Above the trays of a serving robot a hollow arm reaches back with sensors and the emergency stop, and this is its lower shell, 2,000 a year, wiped daily and struck by hands at the stop. Positions are x across, y rearward, z from the floor: it starts at z = 1,000 above a column cover and meets the column's front shell below z = 1,049 and the arm's upper shell above that, along a seam of half width and y of 125/-218 at z = 1,000, 116/-184 at 1,100, 109/-122 at 1,155, 92/-60 at 1,200 and 28/-26 at 1,233. M4 threads wait in two uprights at (±58, -213, 1,020) and in a steel bracket at (±48, -138, 1,149). The stop has a 16 mm barrel and a 28 mm head, faces rearward at (0, -20, 1,210); a camera 60 mm wide looks down at the trays at z = 1,158, and a USB socket of 25.9 x 10.9 mm sits at z = 1,181.

A hand that hits the stop pushes forward into the arm, so the switch needs a firm seat square to the push. The sloping shell can't give that, so I raise a small oval pod of 36 x 38 mm, whose flat end at y = -20 takes the barrel in a 16.2 mm hole.

The rest is a 2.5 mm ABS shell that sweeps from upright to a slope and narrows toward its tip, with rounded flanks. All openings and screw seats run fore and aft, so the tool opens in that direction without slides: a slot of 64 x 12 mm for the camera, one for the socket, and four sunk seats. The socket's slot is 26.3 x 11.3 mm, which leaves 0.2 mm a side. A slot of 26 x 11 mm would leave 0.05 mm, less than a moulding holds.

The lower seats are short, as the uprights are close behind. The upper two reach deep to the bracket, and carry the stop's push into steel near the arm's middle. Their roots are rounded by 0.7 mm. The shell is fed on the pod's flat end, just below the switch, where the stop's head hides the mark from people who stand behind the robot and look down.

The model, in CadQuery:

```python
"""Arm underside."""

import math
import cadquery as cq

SIDES = (-1, 1)
BACK = cq.Vector(0, 1, 0)
WALL = 2.5  # of this shell
SEAM = 0.5
ROOT_R = 0.7
BOSS_DRAFT = 0.6
WELL_D = 9  # room for a screw's head and its driver
CLEARANCE = {2.9: 3.4, 3: 3.4, 3.5: 4, 4: 4.5, 5: 5.5, 6: 6.6}
ARM_Z = 1000
ARM_SCREW_Z = 1020
BUTTON_D = 16
ARM_ROWS = ((1000, 125, -218, -205, -259), (1040, 122, -219, -198, -258), (1055, 120, -215, -193, -257), (1075, 118, -202, -184, -256), (1100, 116, -184, -167, -255), (1125, 113, -160, -142, -254), (1140, 111, -143, -124, -251),
            (1155, 109, -122, -101, -233), (1170, 105, -101, -78, -209), (1185, 100, -80, -57, -181), (1200, 92, -60, -40, -149), (1215, 75, -42, -28, -109), (1225, 57, -32, -23, -76), (1233, 28, -26, -21, -44))
STOP_Y, STOP_Z, STOP_POD = -20, 1210, (18, 19)
USB_Z = 1181
USB = (26.3, 11.3)  # the slot, with 0.2 a side round the socket
TRAY_CAMERA_Z = 1158
NECK_SHEET = 2
NECK_RISER_Y = -139
RISER_SCREWS = [(-48, 1149), (48, 1149)]
UPRIGHT_X = 58
UPRIGHT_BACK = -213
CAMERA_WINDOW = 60


def eased(rows, places, at):
    """The row at a place, on curves that pass through the given rows and never overshoot them."""
    k = min(max(sum(place <= at for place in places) - 1, 0), len(rows) - 2)
    rate = lambda i: [(b - a) / (places[i + 1] - places[i]) for a, b in zip(rows[i], rows[i + 1])]
    slope = lambda i: [2 * p * q / (p + q) if p * q > 0 else 0 for p, q in zip(rate(max(i - 1, 0)), rate(min(i, len(rows) - 2)))]
    h = places[k + 1] - places[k]
    t = (at - places[k]) / h
    return [a + (b - a) * t * t * (3 - 2 * t) + h * t * (1 - t) * (p * (1 - t) - q * t) for a, b, p, q in zip(rows[k], rows[k + 1], slope(k), slope(k + 1))]


def row_at(rows, at):
    return eased(rows, [row[0] for row in rows], at)[1:]


def even(rows, count):
    """So many rows at even steps: a loft through uneven sections bulges."""
    places = [0]
    for a, b in zip(rows, rows[1:]):
        places.append(places[-1] + math.dist(a, b))
    return [eased(rows, places, places[-1] * k / (count - 1)) for k in range(count)]


def levels(rows, low, high, count, weight=1 / 3):
    """Heights from low to high that lie closer where the rows change fast."""
    return [row[0] for row in even([(z, *(v * weight for v in row_at(rows, z))) for z in (low + (high - low) * k / 100 for k in range(101))], count)]


def arch(half, reach, fullness, count=12):
    """Points at even steps along half a superellipse from (half, 0) over (0, reach) to (-half, 0)."""
    fine = []
    for k in range(201):
        across, out = math.cos(k * math.pi / 400) * (k < 200), math.sin(k * math.pi / 400)
        ray = (across**fullness + out**fullness) ** (-1 / fullness)
        fine.append((half * across * ray, reach * out * ray))
    quarter = even(fine, count + 1)
    return [*map(tuple, quarter), *((-x, y) for x, y in quarter[-2::-1])]


def oval(half, fullness, inset, y, z):
    """An upright superellipse round (0, y, z), drawn in by inset."""
    points = arch(half[0] - inset, half[1] - inset, fullness)
    step = math.dist(*points[:2])
    return cq.Wire.assembleEdges([
        cq.Edge.makeSpline(
            [cq.Vector(s * across, y, z + s * up) for across, up in points],
            tangents=[cq.Vector(0, 0, s * step), cq.Vector(0, 0, -s * step)],
            parameters=list(range(len(points))),
            scale=False,
        )
        for s in (1, -1)
    ])


def channel(edge, face, z, half, corner, lean, wall=0.0, side_wall=0.0):
    """The shell's level section: flat at y = face, rounded down at both sides to y = edge. With walls it is the room inside."""
    deep = face - edge - wall
    past = 1 if wall else 0
    half = half - side_wall * math.hypot(1, lean)
    knee = half - lean * deep
    flat = min(knee - max(corner - wall, 1), knee - 1)
    corners = [(half + lean * past, edge - past), (knee, edge + deep), (flat, edge + deep)]
    right = [cq.Vector(x, y, z) for x, y in corners]
    left = [cq.Vector(-x, y, z) for x, y in reversed(corners)]
    return cq.Wire.assembleEdges([
        cq.Edge.makeBezier(right),
        cq.Edge.makeLine(right[-1], left[0]),
        cq.Edge.makeBezier(left),
        cq.Edge.makeLine(left[-1], right[0]),
    ])


def well_wall(tip, length, d=WELL_D):
    """The outside of a sunk screw seat, from the face that it bears on toward the cover."""
    r = (d + 4) / 2
    return cq.Solid.makeCone(r, r + length * math.tan(math.radians(BOSS_DRAFT)), length, cq.Vector(tip), BACK)


def well_bore(tip, length, screw, d=WELL_D, floor=WALL):
    tip = cq.Vector(tip)
    well = cq.Solid.makeCone(d / 2, d / 2 + length * math.tan(math.radians(BOSS_DRAFT)), length, tip + BACK * floor, BACK)
    return well.fuse(cq.Solid.makeCylinder(CLEARANCE[screw] / 2, floor + 2, tip - BACK, BACK))


def arm_under_body(top, wall=0.0):
    sections = []
    for z in levels(ARM_ROWS, ARM_Z + SEAM / 2, top, 26):
        (half, seam, under, _), below, above = row_at(ARM_ROWS, z), row_at(ARM_ROWS, z - 0.5), row_at(ARM_ROWS, z + 0.5)
        sections.append(channel(seam + SEAM, under, z, half, min(18, half / 2), 0.2, wall * math.hypot(1, above[2] - below[2]), wall * math.hypot(1, above[0] - below[0])))
    return cq.Workplane(obj=cq.Solid.makeLoft(sections))


def stop_pod(wall):
    back = STOP_Y - wall
    rim = [oval(STOP_POD, 3, inset, y, STOP_Z) for inset, y in ((wall + 2, back), (wall + 0.6, back - 0.7), (wall, back - 3))]
    front = oval(STOP_POD, 3, wall - 2, -75, STOP_Z)
    return cq.Workplane(obj=cq.Solid.makeLoft(rim)).union(cq.Solid.makeLoft([rim[-1], front], True))


top = ARM_ROWS[-1][0]
seats = [((s * UPRIGHT_X, UPRIGHT_BACK, ARM_SCREW_Z), 16) for s in SIDES] + [((x, NECK_RISER_Y + NECK_SHEET / 2, z), 45) for x, z in RISER_SCREWS]
in_wall = [(row_at(ARM_ROWS, z)[2] - 1.8, z) for z in range(1180, 1236, 5)]

room = arm_under_body(top - WALL, WALL)
for seat, length in seats:
    room = room.cut(well_wall(seat, length))

behind_wall = (
    cq.Workplane("YZ")
    .spline(in_wall, parameters=list(range(len(in_wall))))
    .lineTo(0, 1235)
    .lineTo(0, 1180)
    .close()
    .extrude(40, both=True)
)
shell = (
    arm_under_body(top)
    .union(stop_pod(0).intersect(behind_wall))
    .cut(room)
    .cut(stop_pod(WALL))
)
for seat, _ in seats[-2:]:
    shell = shell.union(well_wall(seat, 16))
shell = shell.edges().filter(lambda root: root.geomType() == "BSPLINE" and root.IsClosed()).fillet(ROOT_R)
for seat, length in seats:
    shell = shell.cut(well_bore(seat, length, 4))

button = cq.Workplane("XZ", origin=(0, STOP_Y + 1, STOP_Z)).circle((BUTTON_D + 0.2) / 2).extrude(6)
camera_window = cq.Workplane("XZ", origin=(0, -60, TRAY_CAMERA_Z)).slot2D(CAMERA_WINDOW + 4, 12).extrude(65)
usb_slot = cq.Workplane("XZ", origin=(0, -40, USB_Z)).slot2D(*USB).extrude(45)

result = shell.cut(button).cut(camera_window).cut(usb_slot)
```
